Design the cooling fan for the tail of a flameproof motor. It must move air enough for 250 W of losses, equally well in both directions of rotation, at up to 1,500 rpm.

Datum is a shoulder on the shaft, 19.95 across. Behind it the seat is 17 diameter with one flat 7 mm from the axis, 25 long. A groove for a 17 mm circlip starts 20.15 behind the shoulder. A sheet cover surrounds the fan: its inside comes in to a radius of 62 at two places, its end wall is 28.5 behind the shoulder, and air enters there within a radius of 49. Air must leave outward and then forward.

Rooms reach 50 °C and may hold flammable gas, so it must neither spark nor hold a static charge. We make 3,000 motors a year.

Either direction of rotation rules out curved blades, so nine straight radial ones stand on a disc, facing the inlet. At 120 across the fan clears the cover by 2 or more and its rim runs at 9.4 m/s.

An antistatic grade of PA6-GF30 neither sparks on the cover nor holds charge, and 3,000 a year carries an injection mould. Everything draws one way: blades and hub have 0.6° or so of draft, the disc is 2.5 thick, the blades 2 at the root. Blends of 1.25 join hub, disc and blades, and run out at the rim.

The hub is 20 long, which leaves 0.15 to the circlip. Its bore is 16.9 with a matching flat, 0.1 tight on the shaft, a strain of 0.6%. The flat drives. A moulded bore would taper and grip at one end only, so it is broached straight; a chamfer at the front leads it on.

The part in CadQuery (millimetres):

```python
"""Fan."""

from math import radians, tan
import cadquery as cq

MOULD_DRAFT = 0.6
LEAD_IN = 0.5
FAN_D = 120
FAN_T = 2.5
FAN_HUB_D = 23
FAN_L = 20
BLADES = 9
BLADE_H = 19
FAN_BLEND = FAN_T / 2  # between hub, disc and blades
FAN_BORE = 17
FAN_FLAT = 7
FAN_TIGHT = 0.1


def fan_bore(taper):
    """Moulded with a taper and broached straight, so that it grips shaft and flat all along"""
    r = (FAN_BORE - FAN_TIGHT) / 2
    flat = FAN_FLAT - FAN_TIGHT / 2
    d_section = (
        cq.Workplane("YZ")
        .polyline([(-FAN_BORE, 0), (flat, 0), (flat - FAN_L * tan(radians(taper)), FAN_L), (-FAN_BORE, FAN_L)])
        .close()
        .extrude(FAN_BORE, both=True)
    )
    return (
        cq.Workplane("XY")
        .circle(r)
        .extrude(FAN_L, taper=taper)
        .intersect(d_section)
        .union(cq.Solid.makeCone(FAN_BORE / 2 + LEAD_IN, FAN_FLAT - LEAD_IN, FAN_T))
    )


bore_taper = 0

blades = (
    cq.Workplane("XY")
    .polarArray((FAN_D + FAN_BORE) / 4, 0, 360, BLADES)
    .rect((FAN_D - FAN_BORE) / 2 + 1, 2)
    .extrude(BLADE_H, taper=MOULD_DRAFT)
)

fan = (
    cq.Workplane("XY")
    .circle(FAN_D / 2 + 2 * FAN_BLEND)
    .extrude(FAN_T)
    .union(cq.Solid.makeCone(FAN_HUB_D / 2 + 0.25, FAN_HUB_D / 2, FAN_L))
    .union(blades)
)
fan = (
    fan.edges()
    .filter(lambda e: FAN_T - 0.1 < e.positionAt(0.5).z < BLADE_H - 1 and e.positionAt(0.5).Length < FAN_D / 2)
    .fillet(FAN_BLEND)
)
# blades and blends run out at the rim
fan = fan.intersect(cq.Solid.makeCone(FAN_D / 2, FAN_D / 2 - FAN_L * tan(radians(MOULD_DRAFT)), FAN_L))
fan = fan.cut(fan_bore(bore_taper))

result = fan
```
